Each half of a drone's aileron hangs on a long 2.5 mm steel wire. This part supports the wire at mid-length, so that it doesn't bow. There are four per aircraft, 600 a year.

Datum: the wire's axis; y aft, z up.
- The wing's rear web, a flat 3 mm plywood wall, has its rear face at y −7.5. The skins leave 12 mm of height there.
- The aileron's round nose has a 6 mm radius about the wire and swings 20° each way.
- The aileron has a slot 6 mm wide for this part, open back to y 5.2.
- The wire is pushed in from the wing tip, past this point, without sight of it.
- Load: 10 N across the wire, up or down.
- Outdoor use, no lubrication.

The space between web and aileron is the tight spot: 7.5 − 6 = 1.5 mm. The foot is therefore a plate only 1 mm thick, which with its glue leaves 0.4 mm to the turning nose. It gets its strength from area, 28 × 8 mm, all bonded to the web.

From it a lug 3 mm thick reaches back to the wire, with 1.5 mm free on each side in the aileron's slot. Its end is rounded at 4 mm, so it clears the slot's rear by 1.2 mm. At 10 N the lug bends with 10 × 6.4 / 32 = 2 MPa.

The bore is 2.8 mm, which lets the wire turn and slide. Cones on both faces widen it to about 5 mm, so that a wire pushed in blind finds its way.

PA12 runs dry on steel. Sintering makes hundreds of such small pieces in one batch, without a tool.

The part in CadQuery (millimetres):

```python
"""Hinge bracket."""

import cadquery as cq

BOND = 0.1  # glue line
HINGE_WIRE = 2.5
HINGE_LUG = 3
WEB_AT = -7.5


def wire_eye(thick):
    """A bore for the hinge wire through a wall about the origin, with a lead-in each side."""
    r = HINGE_WIRE / 2 + 0.15
    return (
        cq.Workplane("XY")
        .polyline([
            (-thick / 2 - 0.2, 0),
            (-thick / 2 - 0.2, r + 1.2),
            (1 - thick / 2, r),
            (thick / 2 - 1, r),
            (thick / 2 + 0.2, r + 1.2),
            (thick / 2 + 0.2, 0),
        ])
        .close()
        .revolve(360, (0, 0), (1, 0))
    )


def make_hinge_bracket():
    """Bonded to the rear web, it bears the wire in the middle of an aileron's half."""
    plate = (
        cq.Workplane("XY", origin=(0, WEB_AT + BOND, 0))
        .box(28, 1.1 - BOND, 8, centered=(True, False, True))
    )
    lug = (
        cq.Workplane("YZ")
        .moveTo(WEB_AT + 1, -4)
        .lineTo(0, -4)
        .threePointArc((4, 0), (0, 4))
        .lineTo(WEB_AT + 1, 4)
        .close()
        .extrude(HINGE_LUG / 2, both=True)
    )
    return plate.union(lug).cut(wire_eye(HINGE_LUG))


result = make_hinge_bracket()
```
